Under the patient of a self-shielded treatment machine we need a fixed support that carries the table's rails and stops scatter as well as 30 mm of steel would. It projects from a vertical steel plate with a round opening of 390 mm radius; take that opening's axis and the plate's front face as datum. A bearing ring of 432 mm inner radius surrounds it near the plate. Further out, a half-round cover spanning 188 degrees, with an inner radius of 434 mm at its end, turns about the same axis and closes over the top. A door passes 1,128 mm in front of the plate. The table with its patient weighs up to 5 kN and can act 1.4 m out. One per machine, 15 a year.

One curved plate can be both shield and beam. I flame-cut 38.1 mm S355 and roll it to an inner radius of 390 mm, flush with the plate's opening. The outside is then at 428.1, which leaves 3.9 mm to the bearing ring and 5.9 to the cover's end. The next thickness down in our stock, 25.4 mm, would miss the shielding.

The arc is 196 degrees. With the cover's 188 on top, the two overlap by 12 degrees on each side, so no straight line runs from the patient out between them. The length of 1,118 mm ends 10 mm short of the door.

As a cantilever it is lightly loaded. 5 kN at 1.4 m and its own 4.6 kN at 0.56 m make 9.6 kN m; over a section modulus of about 3.7 million mm³ that is under 3 MPa. A square end would leave no room for the weld to the plate's face: the inside is flush, and the 3.9 mm outside is too little for a proper fillet on plate this thick. So the inner edge of that end has a 45 degree bevel, 15 mm deep, which is welded full from inside and ground flush before the rails' seats go in; over those 15 mm the stress is about 7 MPa. The plain shape has no holes; the rails' seats are separate pieces that are welded in.

The model, in build123d:

```python
"""Trough."""

from functools import cache
from build123d import *

IN_4 = 101.6
IN_1_HALF = 38.1
SEAT_STOCK = 0.5
GROUND_4 = IN_4 - SEAT_STOCK
TUBE_FRONT = 1260
PLATE_BACK = TUBE_FRONT + 10 + SEAT_STOCK
PLATE_FRONT = PLATE_BACK + GROUND_4         # ground after welding, for the shell's bearing
TROUGH_BORE, TROUGH_ARC, TROUGH_END = 390, 196, 2490
TROUGH_BEVEL = 15                           # for the weld to the plate, from inside


def outline(*points):
    """A polygon of corners (x, y) or (x, y, radius)."""
    with BuildSketch(mode=Mode.PRIVATE) as sketch:
        Polygon(*[p[:2] for p in points], align=None)
        for x, y, radius in [p for p in points if len(p) == 3]:
            fillet(sketch.vertices().sort_by_distance((x, y, 0))[0], radius)
    return sketch.sketch


def turn(*points, arc=360, start=0, at=Location(), mode=Mode.ADD):
    """Revolves a profile of corners (r, z) about the z axis of at."""
    profile = at * Rot(0, 0, start) * Rot(90, 0, 0) * outline(*points)
    revolve(profile, Axis(at.position, Plane(at).z_dir), arc, mode=mode)


def ring(r0, r1, z0, z1, corner=None, **more):
    turn(*[(r, z, corner) if corner else (r, z) for r, z in ((r0, z0), (r1, z0), (r1, z1), (r0, z1))], **more)


@cache
def make_trough():
    with BuildPart() as part:
        ring(TROUGH_BORE, TROUGH_BORE + IN_1_HALF, 0, TROUGH_END - PLATE_FRONT, arc=TROUGH_ARC, start=270 - TROUGH_ARC / 2)
        turn((TROUGH_BORE, 0), (TROUGH_BORE + TROUGH_BEVEL, 0), (TROUGH_BORE, TROUGH_BEVEL), start=90, mode=Mode.SUBTRACT)
    return part.part


result = make_trough()
```
